- Main shell of a shelf-mounted controller computer: 6.9 kg complete, 40 °C, 150 a year.
- Datum: centre of floor underside; x forward, y to far side, z up (mm).
- Shelf screws: M4, (±182,±62).
- Backplane, 100 N card push: M3 at x −174/−81.2/−22, y −55/−34.6; (75,−34.6); x −152/−56, y 0/40.5; (5,27); (63,27).
- Supply: M3, (−10,61.5), (160,61.5).
- End panels, 168 x 132.5, against x ±199.
- Lid, both ends, z 138.5: M3 pivots y −78, with 11 mm plates inside; closing screws y 77.
- Drive frame, 17 N: rests on both walls at z 144; M3 at (±120,−75.5); hinge within |x| 188–198, y 70–82.
- Card rail bracket: floor and near wall, x 148–162.
- Rear: card cage M3, y −77, z 20/102; mains parts, y 57–77, z 29–96.
- Far wall: M4 earth studs x −156, z 52/88; M3 guard studs x −115, z 38/88; 3000 mm² air outlet, x −108 to 0.

Shelf, backplane, end panels, lid and drive frame all locate on this shell, so floor and both walls are one piece. It is 1 mm DC01 steel, laser cut, folded with 1 mm inside radii and powder coated, with the earth points left bare.

The U is 168 mm wide and 144 mm deep. When the second wall is folded, the first one with its rim therefore stays short of the punch's centre line.

Rims 14 mm wide carry the drive frame. They end at x ±184, clear of its hinge. Flanges of the same width at the walls' ends, with 12 mm lips on the floor, take the panels. Round 11 mm ears rise above these flanges at the lid's screws; without them, less than 2 mm of sheet would remain over each hole.

The far wall's rear flange has a notch, 8 mm deep and 70 mm high, for the mains parts. In the far wall, forty slots of 20 x 4 mm give the air 3060 mm².

CAD program (CadQuery, mm):

```python
"""Body."""

import math

import cadquery as cq

LENGTH = 400
WIDTH = 168
T, R = 1, 1  # sheet, inside radius of every bend
BEND = R + T
RELIEF = 1
CORNER_R = 2
SIDE_Y = WIDTH / 2
END_X = LENGTH / 2 - T  # where the end panels lie on the body
RIM_Z, RIM_L = 144, 368
FLANGE_W, LIP_H, EAR_W = 14, 12, 11
PANEL_H = 132.5
FEET = [(x, y) for x in (-182, 182) for y in (-62, 62)]  # for the shelf's M4 screws
M3_CLEAR = 3.4
M3_LOOSE = 3.6
M3_CLINCH = 4.2
M4_SLEEVE = 7.1
PIVOT_R = 6
PIVOT_Y, PIVOT_Z = PIVOT_R - SIDE_Y, PANEL_H + PIVOT_R
LOCK_Y = SIDE_Y - 7  # line of the closing and near cage screws
CAGE_SCREWS = [(y, z) for y in (-LOCK_Y, 63) for z in (20, 102)]
POWER_PLUG = (34, 27)
STANDOFFS = ([(x, y) for x in (-174, -81.2, -22) for y in (-55, -34.6)] + [(75, -34.6)]  # between the ISA and processor sockets,
             + [(x, y) for x in (-152, -56) for y in (0, 40.5)]  # at both ends of the PCI sockets
             + [(POWER_PLUG[0] + x, POWER_PLUG[1]) for x in (-29, 29)])  # and of the power socket
SIDE_VENTS, SIDE_VENTS_AT = (20, 4, (24, 8), (4, 10)), (-62, 56)  # in the far wall, behind the supply's fan
INLET_Y = 67
INLET_CUT = (20, 28)
MAINS_ROOM = (27, 97)
GUARD_X = -186
GUARD_Z = 63
GUARD_SIZE = (64, 70)
GUARD_STUDS = [(GUARD_SIZE[0] + 7, v) for v in (-25, 25)]
EARTH_X, EARTHS_Z = -156, (88, 52)  # on the far wall, under the guard
SUPPLY_X, SUPPLY_Y, SUPPLY_SIZE = 75, 61.5, (150, 40.5, 81.5)  # 1U
SUPPLY_FOOT = 10
SUPPLY_STUDS = [(SUPPLY_X + s * (SUPPLY_SIZE[0] / 2 + SUPPLY_FOOT), SUPPLY_Y) for s in (-1, 1)]
HINGE_Y = SIDE_Y - FLANGE_W + EAR_W / 2
FRAME_LOCKS = [(x, -HINGE_Y) for x in (-120, 120)]
X, Y, Z = cq.Vector(1, 0, 0), cq.Vector(0, 1, 0), cq.Vector(0, 0, 1)
SIDES = (-1, 1)


def flange(corner, toward, rise, length, height, t=T):
    """A square bend and its leg. The sheet runs toward the outer corner and turns to rise."""
    outer, c = R + t, math.sqrt(0.5)
    return (
        cq.Workplane(cq.Plane(corner, toward, toward.cross(rise)))
        .moveTo(-outer, 0)
        .threePointArc((-outer + outer * c, outer - outer * c), (0, outer))
        .lineTo(0, height)
        .lineTo(-t, height)
        .lineTo(-t, outer)
        .threePointArc((-outer + R * c, outer - R * c), (-outer, t))
        .close()
        .extrude(length / 2, both=True)
    )


wall_x, wall_top, inner_y = END_X - BEND, RIM_Z - BEND, SIDE_Y - FLANGE_W
flange_foot = BEND + RELIEF
body = (
    cq.Workplane("XY")
    .rect(2 * wall_x, WIDTH - 2 * BEND)
    .pushPoints(STANDOFFS).circle(M3_CLINCH / 2)
    .pushPoints(FEET).circle(M4_SLEEVE / 2)
    .pushPoints(SUPPLY_STUDS).circle(3 / 2)
    .extrude(T)
)
for s in SIDES:
    body = (
        body
        .union(flange((0, s * SIDE_Y, 0), Y * s, Z, 2 * wall_x, wall_top))
        .union(flange((0, s * SIDE_Y, RIM_Z), Z, Y * -s, RIM_L, FLANGE_W))
        .union(flange((s * END_X, 0, 0), X * s, Z, 2 * (inner_y - RELIEF), LIP_H))
    )
    for e in SIDES:
        body = body.union(
            flange((e * END_X, s * SIDE_Y, (wall_top + flange_foot) / 2), X * e, Y * -s, wall_top - flange_foot, FLANGE_W)
        )

for x in (-END_X, END_X - T):  # ears for the lid's pivots and screws
    ears = (
        cq.Workplane("YZ", origin=(x, 0, 0))
        .pushPoints([(s * HINGE_Y, wall_top - RELIEF) for s in SIDES])
        .circle(EAR_W / 2)
        .extrude(T)
    )
    body = body.union(ears)
ear_holes = (
    cq.Workplane("YZ")
    .pushPoints([(PIVOT_Y, PIVOT_Z)]).circle(M3_CLEAR / 2)
    .pushPoints([(LOCK_Y, PIVOT_Z)]).circle(M3_LOOSE / 2)
    .extrude(END_X, both=True)
)
body = body.cut(ear_holes)

# cage screws, room for inlet and fuse
cage_holes = (
    cq.Workplane("YZ", origin=(-END_X, 0, 0))
    .pushPoints(CAGE_SCREWS[:2])
    .circle(M3_LOOSE / 2)
    .extrude(T)
)
mains = (
    cq.Workplane("YZ", origin=(-END_X, INLET_Y, sum(MAINS_ROOM) / 2))
    .rect(INLET_CUT[0] + 2, MAINS_ROOM[1] - MAINS_ROOM[0])
    .extrude(T)
    .edges("|X")
    .fillet(CORNER_R)
)
body = body.cut(cage_holes).cut(mains)

# earth and guard studs, exhaust
stud_holes = (
    cq.Workplane("XZ", origin=(0, SIDE_Y, 0))
    .pushPoints([(EARTH_X, z) for z in EARTHS_Z]).circle(4 / 2)
    .pushPoints([(GUARD_X + u, GUARD_Z + v) for u, v in GUARD_STUDS]).circle(3 / 2)
    .extrude(T)
)
vent_length, vent_width, pitches, counts = SIDE_VENTS
vents = (
    cq.Workplane("XZ", origin=(SIDE_VENTS_AT[0], SIDE_Y, SIDE_VENTS_AT[1]))
    .rarray(*pitches, *counts)
    .slot2D(vent_length, vent_width)
    .extrude(T)
)
body = body.cut(stud_holes).cut(vents)

lock_holes = (
    cq.Workplane("XY", origin=(0, 0, RIM_Z - T))
    .pushPoints(FRAME_LOCKS)
    .circle(M3_CLINCH / 2)
    .extrude(T)
)
body = body.cut(lock_holes)

result = body
```
